A slide-in battery closes its own bay on an outdoor robot. Its steel face plate, 302 × 194 mm, is screwed over a window in a 2 mm aluminium wall. I need the seal between plate and wall.

From the window's centre, with the long side horizontal: the window is 262 × 152 mm, with a notch in its upper edge for the battery's keying rib. The notch is centred at +60 mm, is 14 mm wide and reaches 81 mm up. Eight round standoffs, for which 7.1 mm holes are right, stand at (±142, ±60) and (±45, ±88) mm. They hold the plate exactly 4 mm from the wall.

The battery must slide through without touching the seal. The plate comes off at every battery change, and the seal must recover each time, from -20 to +40 °C, in rain and wheel spray. Yearly need: 60.

The standoffs fix the gap at 4 mm, so the seal's squeeze depends only on its free thickness. I choose 6 mm soft closed-cell silicone sponge: it is squeezed by a third, which takes up unevenness in two thin plates. Silicone stays soft at -20 °C, and closed cells don't soak up spray.

The outline follows the face plate, 302 × 194 mm with 6 mm corners. The opening repeats the wall's window and its notch, so the battery passes freely. That leaves a band 20 mm wide at the sides, 21 mm above and below, and 16 mm at the notch.

Eight 7.1 mm holes fit round the standoffs. They also keep the gasket in place while the battery is out. At least 5.4 mm of sponge remains outside each hole. The piece is flat, so it is laser-cut from sheet and needs no die.

CAD program (CadQuery, mm):

```python
"""Battery gasket."""

import cadquery as cq

SIDES = (-1, 1)
FOAM = 6
LIMITER = (7.1, 6)


def grid(w, h): return [(i * w / 2, j * h / 2) for i in SIDES for j in SIDES]


SHEET = 2
BATTERY = (270, 260, 150)
BATTERY_PLAY = 1
BATTERY_FACE, BATTERY_SCREWS = (302, 194, 3), grid(284, 120) + grid(90, 176)
BATTERY_RIB = (60, 10, 5)


def rounded_plate(w, h, t, r):
    return cq.Workplane("XY").box(w, h, t, centered=(True, True, False)).edges("|Z").fillet(r)


def battery_window(t):
    window = rounded_plate(BATTERY[1] + 2 * BATTERY_PLAY, BATTERY[2] + 2 * BATTERY_PLAY, t, SHEET)
    rib = rounded_plate(BATTERY_RIB[1] + 4 * BATTERY_PLAY, 2 * (BATTERY_RIB[2] + BATTERY_PLAY), t, 1)
    return window.union(rib.translate((BATTERY_RIB[0], BATTERY[2] / 2, 0)))


t = FOAM

result = (
    rounded_plate(*BATTERY_FACE[:2], t, 6)
    .cut(battery_window(t))
    .faces(">Z")
    .workplane(origin=(0, 0, t))
    .pushPoints(BATTERY_SCREWS)
    .hole(LIMITER[0])
)
```
